With this piece the user's thumb frees a tripod leg while the same hand holds the grip below. Datum: the top of the leg's boss, on its axis.

The boss has an 11.5 mm bore, 14 mm deep, ending in a step. That step must stop the piece after 6 mm of travel. A 9 mm coil spring comes up through the step and pushes on the piece with 37 N at rest and 42 N pressed. The piece also holds the push rod: 5 mm, threaded M5, its end 9 mm above the datum. It is adjusted by turning the piece on the rod.

The hinge's edge passes 15 mm from the axis. It must work with cold, wet hands, in rain and grit. 4,500 a year.

Six millimetres of travel above a step 14 mm down puts the stem's end 8 mm inside the bore at rest. That is also its guide length, and it grows to 14 mm when pressed.

I mould it in glass-filled nylon, which needs no finish in the rain. The stem tapers by 0.5° a side from 11.3 mm, so it leaves the mould and runs freely in the bore. Its end gives the spring a flat ring to push on.

The head is 22 mm across, slightly domed and rounded at the rim, so 42 N is spread over the thumb and the hinge's edge stays clear. The whole piece is 26 mm tall.

The rod enters 17 mm. The first 6 mm are a plain lead, then comes M5 thread to 19 mm deep. That gives 11 mm of grip and 2 mm in hand for adjustment, below a 3 mm top.

The part in CadQuery (millimetres):

```python
"""Button, drawn upward from its stem's end, which rests 8 mm below the top of the boss.

boss_top and button_top are heights along the leg from the hinge's pivot.
"""

from math import asin, cos, radians, sin, tan
import cadquery as cq

boss_top = -16
rod_hole = 6
button_d, button_top, button_t, button_rim, stem_d = 22, 2, 4.5, 2.5, 11.3
stem_guide = 8
rod_d = 5
rod_pitch = 0.8
button_lead = 6
button_tap = 19
button_hole = 23
stem_end = boss_top - stem_guide


def lean(length, angle=0.5):
    """How far a face at that angle falls back."""
    return length * tan(radians(angle))


height = button_top - stem_end
neck, r = height - button_t, button_d / 2
rim = (r - lean(button_rim, 1), neck + button_rim)

# The domed top is level at the axis and runs down to the rim
sag = height - rim[1]
dome_r = (rim[0] ** 2 + sag**2) / (2 * sag)
half = asin(rim[0] / dome_r) / 2
dome_mid = (dome_r * sin(half), height - dome_r * (1 - cos(half)))

button = (
    cq.Workplane("XZ")
    .polyline([(0, height), (0, 0), (stem_d / 2 - lean(neck), 0), (stem_d / 2, neck), (r, neck), rim])
    .threePointArc(dome_mid, (0, height))
    .close()
    .revolve(360, (0, 0, 0), (0, 1, 0))
)

# Round the rim and the corner between stem and head
button = (
    button.edges("%CIRCLE")
    .filter(lambda e: min(abs(e.radius() - rim[0]), abs(e.radius() - stem_d / 2)) < 1e-3)
    .fillet(1)
)

# Lead-in, tapped length and tapping drill, all from the stem's end
lead = cq.Solid.makeCone(rod_hole / 2, rod_hole / 2 - lean(button_lead, 1), button_lead)
tap = cq.Workplane("XY").circle(rod_d / 2).extrude(button_tap)
drill = cq.Workplane("XY").circle((rod_d - rod_pitch) / 2).extrude(button_hole)

result = button.cut(cq.Workplane(obj=lead)).cut(tap).cut(drill)
```
